Two of these lie one above the other, 106 mm apart, as the chords of a welded beam 748 mm long. Each carries a linear rail on its left face, and a travelling column hangs on the pair.

Measured from the front end:
- Rail: 20 mm wide, from 2 to 402 mm. Seven M5 screws, the first at 22 mm, pitch 60 mm, enter 7 mm deep. A 5 mm bar will be tacked inside, behind the rail.
- Lower tube: an M12 foot stud enters the underside at 39 mm.
- Upper tube: a switch sits on top with M3 screws at 160 and 180 mm, 6 mm left of the centre line.
- A plate is welded to the right face.

Each rail passes up to 420 N sideways and, at one block, 360 N downward. The rails must be straight and parallel after welding. The place is greasy and gets washed. We need 400 a year.

Welding pulls a beam out of true, so the rail can't sit on the tube as supplied. I saw 30 × 30 × 3 mm stainless 304 tube to 748 mm. Once the beam is welded, a seat 0.5 mm deep is milled into the left face. It starts at the open front end and stops at 406 mm, just past the rail.

That leaves 2.5 mm of wall, only three turns of an M5 thread. Tapped together with the 5 mm bar behind it, the thread is 7.5 mm long and takes the screw's 7 mm.

The underside has a 13 mm clearance hole for the foot stud, and the top has two M3 threads through the 3 mm wall. Both tubes get all the holes, though each uses only some, so there is one piece to stock and no wrong one to weld in. 304 stands the washing without paint, which would spoil the rail seat.

The part in CadQuery (millimetres):

```python
"""Beam tube. Carries a feed rail on a seat that is milled in the welded beam, before the frame is built on; the hole underneath takes a foot's stud.

The origin lies on the tube's axis, 324 mm behind the front end; y runs to the back, -x to the left face and z up.
"""

import cadquery as cq

CLEAR = {3: 3.4, 4: 4.5, 5: 5.5, 6: 6.6, 8: 9, 12: 13}
RAIL_LENGTH = 400  # HGR20
RAIL_PITCH, RAIL_SEAT = 60, 0.5  # the rails lie on seats machined flat on their tubes
TUBE, TUBE_WALL = 30, 3
BEAM_FRONT, BEAM_BACK = -324, 424
BEAM_LENGTH = BEAM_BACK - BEAM_FRONT
FOOT_Y = -285
FEED_RAIL_Y = -122
FEED_SWITCH = (-TUBE / 2 + 9, -154)
SEAT_END = FEED_RAIL_Y + RAIL_LENGTH / 2 + 4

bore = (
    cq.Workplane("XZ", origin=(0, BEAM_FRONT, 0))
    .rect(TUBE - 2 * TUBE_WALL, TUBE - 2 * TUBE_WALL)
    .extrude(-BEAM_LENGTH)
)
rail_seat = cq.Workplane("XY", origin=(-TUBE / 2 + RAIL_SEAT, BEAM_FRONT, -TUBE)).box(
    -TUBE / 2 + RAIL_SEAT + TUBE, SEAT_END - BEAM_FRONT, 2 * TUBE, centered=False
).translate((-(TUBE / 2 + RAIL_SEAT), 0, 0))
rail_holes = (
    cq.Workplane("YZ", origin=(-TUBE / 2, FEED_RAIL_Y, 0))
    .rarray(RAIL_PITCH, 1, 7, 1)
    .circle(5 / 2)
    .extrude(TUBE_WALL)
)
foot_hole = (
    cq.Workplane("XY", origin=(0, FOOT_Y, -TUBE / 2))
    .circle(CLEAR[12] / 2)
    .extrude(TUBE_WALL)
)
switch_holes = (
    cq.Workplane("XY", origin=(*FEED_SWITCH, TUBE / 2 - TUBE_WALL))
    .rarray(1, 20, 1, 2)
    .circle(3 / 2)
    .extrude(TUBE_WALL)
)

result = (
    cq.Workplane("XZ", origin=(0, BEAM_FRONT, 0))
    .rect(TUBE, TUBE)
    .extrude(-BEAM_LENGTH)
    .edges("|Y")
    .fillet(TUBE_WALL)
    .cut(bore)
    .cut(rail_seat)
    .cut(rail_holes)
    .cut(foot_hole)
    .cut(switch_holes)
)
```
